Four live wires come up a tether to a hovering microrobot and are soldered to four bare copper pads. This part carries the pads under the robot's centre.

From the robot's vertical axis:
- Pads: 1.1 mm square, centred 6.8 mm out on the four diagonals, each at up to 1,925 V. They sit on the part's upper face.
- Support: the underside of a cross-shaped frame that counts as a conductor. It has a ring from 1.9 to 2.3 mm radius, and a bar that crosses each diagonal between 4.47 and 4.77 mm. The part is glued to it.
- Keep at least 1.3 mm of insulation between pad and frame.
- A return wire passes down through the ring's opening.
- Each live wire is 0.04 mm copper, 0.07 mm over its enamel, which is thick enough for two wires to touch at full voltage. It needs an anchor close to its pad, so that a tug doesn't reach the solder.
- Weight matters. 10 a year.

Everything here hangs on insulation at little weight, so the plate is 0.13 mm G10 laminate, laser-cut in one piece. One piece also sets all four pads square to each other.

A ring of 3.0 mm outer radius glues to the frame's ring. Its 1.9 mm inner radius matches the opening and lets the return wire through. Four arms, 1.8 mm wide, run out along the diagonals to 7.5 mm. That leaves 0.35 mm beside each pad and 0.15 mm beyond it.

A pad's inner edge is at 6.25 mm and the frame's bar ends at 4.77 mm, so they are 1.48 mm apart. In that stretch, at 5.9 mm, each arm has a 0.4 mm hole. The wire passes through and is glued there, which fills the hole and takes the tether's pull off the solder. The hole's edge is only 0.93 mm from the bar, so the wire keeps its enamel through the hole and is bared only over the pad.

CAD program (FreeCAD, mm):

```python
"""Terminal plate."""

import FreeCAD as App
import Part
from FreeCAD import Vector

GLASS = 0.13
RING_R = (1.9, 2.3)
TERMINAL_RING_R, ARM_L, ARM_W = 3.0, 7.5, 1.8
RELIEF_D = 0.4
RELIEF_R = 5.9

Z = Vector(0, 0, 1)

# Drawn with the arms along X and Y, then turned by 45 degrees
arms = [
    Part.makeBox(2 * ARM_L, ARM_W, GLASS, Vector(-ARM_L, -ARM_W / 2, 0)),
    Part.makeBox(ARM_W, 2 * ARM_L, GLASS, Vector(-ARM_W / 2, -ARM_L, 0)),
]
plate = Part.makeCylinder(TERMINAL_RING_R, GLASS).multiFuse(arms)

plate = plate.cut(Part.makeCylinder(RING_R[0], GLASS))
for x, y in ((1, 0), (0, 1), (-1, 0), (0, -1)):
    center = Vector(x * RELIEF_R, y * RELIEF_R, 0)
    plate = plate.cut(Part.makeCylinder(RELIEF_D / 2, GLASS, center))

result = plate.removeSplitter().rotated(Vector(0, 0, 0), Z, 45)
Part.show(result)
```
